Two a year: the innermost panel of a robot's left body cover, a light arch that hides the stowed arm. It bridges flat ribs, whose facing sides are 188 and 299 mm from the robot's centre plane, and must lie flush with their outlines. Points are given as distance aft of the robot's origin and height above ground, in mm. At 188 the outline runs through (−456, 308), (−303, 783), (−240, 925), (0, 1043), (183, 975), (275, 790) and (335, 308). It narrows evenly toward 302, where it runs through (−395, 308), (−258, 765), (−197, 908), (−5, 995), (140, 940), (220, 770) and (278, 308). In front it ends 308 mm up, so that the hand hangs free; behind, it carries on down to 88 mm. It sees sun, rain and visitors' knocks.

For two arches a year the cheapest smooth skin is a vacuum-formed one over a simple tool. ASA stands sunlight, and 3 mm is stiff enough once both edges are bonded to ribs. That is the finished wall, not the sheet: the tool covers about 0.68 m² and has 0.94 m² of surface, so a 3 mm sheet would thin to 2.2 mm on average. The panel comes from the tool's sides, where the sheet thins most, so start with 5 mm and measure the first panel's wall.

The shape suits forming: over 114 mm the arch draws in by 48 mm at the top and about 60 mm at the sides, so the panel lifts straight off its tool. The tool carries on below the hems, and the waste is trimmed away. The router then cuts the hem at 308 mm in front and 88 mm behind.

The panel has no flanges or holes of its own. Its edges butt against the flat faces of the ribs, with 0.1 mm at each for adhesive, so the ribs' outlines show where it belongs. Flat faces don't hold it there, though: tape the panel flush with both ribs all round until the adhesive has set, which also takes out what little the sheet springs after forming.

The model, in build123d:

```python
"""Left white band."""

import math
from functools import cache
from itertools import accumulate
from build123d import *

SKIN, GLUE = 3, 0.1
HEM_Z, SKIRT_Z, TOOL_Z = 308, 88, 30
INNER_X = 188
WHITE_X = 302
INNER_ARCH = [(-456, 308), (-380, 545), (-303, 783), (-275, 860), (-240, 925), (-183, 983), (-105, 1025), (0, 1043), (105, 1025), (183, 975), (240, 900), (275, 790), (310, 545), (335, 308)]
WHITE_ARCH = [(-395, 308), (-328, 530), (-258, 765), (-230, 848), (-197, 908), (-145, 955), (-80, 984), (-5, 995), (75, 980), (140, 940), (190, 870), (220, 770), (255, 530), (278, 308)]
RIM_FOOT = [(-258, 30), (-290, 150), (-320, 260)]  # only the heights are used here, for the tool's points below the front hem
HEAD_Y, BROW_Z, NOSE_R, LIP, DRAFT = 12, 1193, 11, 23, 0.06
POD_X = 294
TIP_X = 391
END_X = 512
POD_ROWS = [(POD_X, 320, 111, 86), (TIP_X, 208, 65, 61)]
TIP_ROWS = [(TIP_X, 208, 65, 61), (END_X, 26, 13, 13)]
TIP_BULGE = 0.22


def block(x0, x1, y0, y1, z0, z1, mode=Mode.ADD):
    with Locations(((x0 + x1) / 2, (y0 + y1) / 2, (z0 + z1) / 2)):
        Box(abs(x1 - x0), abs(y1 - y0), abs(z1 - z0), mode=mode)


def between(a, b, f):
    return [tuple(u + (v - u) * f for u, v in zip(p, q)) for p, q in zip(a, b)]


def legs(arch, foot=None):
    """An arch carried on down to the foot of its forming tool."""
    down = lambda p, q, z: (p[0] + (q[0] - p[0]) * (z - p[1]) / (q[1] - p[1]), z)
    return [*(foot or [down(*arch[:2], z) for _, z in RIM_FOOT]), *arch, down(*arch[-2:], TOOL_Z)]


def white_skin(x):
    return between(legs(INNER_ARCH), legs(WHITE_ARCH), (x - INNER_X) / (WHITE_X - INNER_X))


def brow(half, height):
    """From the front edge over the top to the rear: a round nose, a flat arc, a round tail."""
    run = half - NOSE_R
    big = (run**2 + height**2 - NOSE_R**2) / (2 * (height - NOSE_R))
    turn = math.asin(run / (big - NOSE_R))
    nose = [(-run - NOSE_R * math.sin(a), NOSE_R * math.cos(a)) for a in (math.pi / 2 + (turn - math.pi / 2) * k / 3 for k in range(3))]
    arc = [(-big * math.sin(turn * f), height - big + big * math.cos(turn * f)) for f in (1, 0.98, 0.94, 0.86, 0.7, 0.5, 0.25)]
    return [*nose, *arc, (0, height), *[(-y, z) for y, z in (nose + arc)[::-1]]]


def head_section(rows, f):
    _, half, up, down = between(rows[:1], rows[1:], f)[0]
    lip = [(-half - DRAFT * drop, -drop) for drop in (LIP + 8, LIP / 2, 4)]
    points = brow(half, up) + [(-y, -z) for y, z in brow(half, down)[1:-1]] if down else lip + brow(half, up) + [(-y, z) for y, z in lip[::-1]]
    return [(HEAD_Y + y, BROW_Z + z) for y, z in points]


def share(rows, x):
    return (x - rows[0][0]) / (rows[1][0] - rows[0][0])


def pod_skin(x):
    return head_section(POD_ROWS, share(POD_ROWS, x))


def tip_skin(x):
    f = share(TIP_ROWS, x)
    return head_section(TIP_ROWS, f - TIP_BULGE * f * (1 - f))


def curve(skin, x, wall=0, like=None):
    """The skin's section at x as a spline, a wall's thickness further in. Sections that are lofted together are spaced like one of them."""
    closed = skin in (pod_skin, tip_skin)
    points, model = skin(x), skin(x if like is None else like)
    steps = [0, *accumulate(math.dist(p, q) for p, q in zip(model, model[1:] + model[:closed]))]
    spline = lambda row: Edge.make_spline([Vector(x, *p) for p in row], periodic=closed, parameters=steps)
    if wall:
        path, moved = spline(points).geom_adaptor(), []
        for t, p, q in zip(steps, points, skin(x + wall)):
            inward = Vector(path.DN(t, 1).Z(), -path.DN(t, 1).Y()).normalized()
            depth = wall * math.hypot(1, inward.dot(Vector(*p) - Vector(*q)) / wall)
            moved.append((p[0] + inward.X * depth, p[1] + inward.Y * depth))
        points = moved
    return spline(points)


def section(skin, x, wall=0, like=None):
    edge = curve(skin, x, wall, like)
    return Wire([edge] if edge.is_closed else [edge, Edge.make_line(edge @ 1, edge @ 0)])


@cache
def form(skin, x0, x1, wall=0, count=2):
    """The solid inside a skin from x0 to x1."""
    return Solid.make_loft([section(skin, x0 + (x1 - x0) * k / (count - 1), wall, (x0 + x1) / 2) for k in range(count)], ruled=count == 2)


skin = white_skin
x0 = INNER_X
x1 = WHITE_X

with BuildPart() as panel:
    add(form(skin, x0 + GLUE, x1 - SKIN - GLUE))
    add(form(skin, x0 - 1, x1, SKIN), mode=Mode.SUBTRACT)
    block(0, 600, -600, 600, 0, SKIRT_Z, Mode.SUBTRACT)
    block(0, 600, -600, 0, 0, HEM_Z, Mode.SUBTRACT)

result = panel.part
```
